- Two of these carry each jaw of a pipe gripper, 240 mm apart along the pipe. 6,000 a year.
- Datum: the tool flange's face and axis; x outward, y across.
- Pivot: x 125, y -110. A 20 mm pin turns there in a thin bush, 23 mm outside and 15 long.
- Air cylinder's pin: 20 mm, tight, at x 240, y -175. The cylinder pulls with 2720 N, 45 mm off the middle between the ribs, so one rib takes 1870 N, on a lever of 82 mm about the pivot.
- The pipe's centre is at x 395, y 0. Round it, the rib holds a curved steel sheet of 161 mm outer radius, from 205° to 335°.
- The jaw opens by 14° and must be as light as it can, because it counts as payload.

The rib links three places in one plane: pivot, cylinder pin and pipe. A flat plate does that, laser-cut from S235, which welds well to the sheet.

It is 15 mm thick, the bush's length. Its outline wraps a 28 mm radius round the pivot and 24 mm round the cylinder's pin, then runs out along the pipe. The inner edge follows the sheet at 161 mm radius, for a weld along both faces, and both tips are rounded. At 305° a slot in the sheet, 8 mm wide, reaches 2.5 mm under each face, so the weld stops short of it and starts again beyond.

Round the pipe the rib is 25 mm deep. Even if the cylinder's full moment reached that section, 1870 N x 82 mm = 153 N m would give 98 MPa. The welded sheet helps as well, so more depth would only cost payload.

The bush hole is 23 mm and the pin hole 20 mm with a slight press. I ream both after welding, in line with the second rib, because weld shrinkage would otherwise jam the pins.

The model, in CadQuery:

```python
"""Jaw rib."""

import math
import cadquery as cq

PRESS = 0.04  # interference on the diameter
GRIP = dict(t=15, pivot=(125, -110), tie=(240, -175), pin=20)
PIPE = dict(x=395, d=310)
SHELL = dict(t=3, lining=3, angles=(205, 335))


def polar(r, angle, x=0, y=0):
    return x + r * math.cos(math.radians(angle)), y + r * math.sin(math.radians(angle))


def belt(circles):
    """An outline that runs anticlockwise round circles (x, y, radius), as a belt does; a negative radius is a hollow."""
    normals = []
    for (x, y, r), (u, v, s) in zip(circles, circles[1:] + circles[:1]):
        heading = math.atan2(v - y, u - x)
        normals.append(math.degrees(heading - math.acos((r - s) / math.hypot(u - x, v - y))))
    path = cq.Workplane("XY")
    for k, (x, y, r) in enumerate(circles):
        before, after = normals[k - 1], normals[k]
        turn = (after - before) % math.copysign(360, r)
        start = polar(r, before, x, y)
        path = path.lineTo(*start) if k else path.moveTo(*start)
        path = path.threePointArc(polar(r, before + turn / 2, x, y), polar(r, after, x, y))
    return path.close()


SHELL_R = PIPE["d"] / 2 + SHELL["lining"]  # inner radius
RIB_R = SHELL_R + SHELL["t"]

result = (
    belt((
        (*GRIP["pivot"], 28),
        (*GRIP["tie"], 24),
        (PIPE["x"], 0, RIB_R + 25),
        (*polar(RIB_R + 13.5, SHELL["angles"][1] - 3, PIPE["x"]), 12),
        (PIPE["x"], 0, -RIB_R),
        (*polar(RIB_R + 13, SHELL["angles"][0] + 3, PIPE["x"]), 12),
    ))
    .extrude(GRIP["t"])
    .faces(">Z").workplane(origin=(0, 0, 0))
    .pushPoints([GRIP["pivot"]]).hole(GRIP["pin"] + 3)
    .pushPoints([GRIP["tie"]]).hole(GRIP["pin"] - PRESS)
)
```
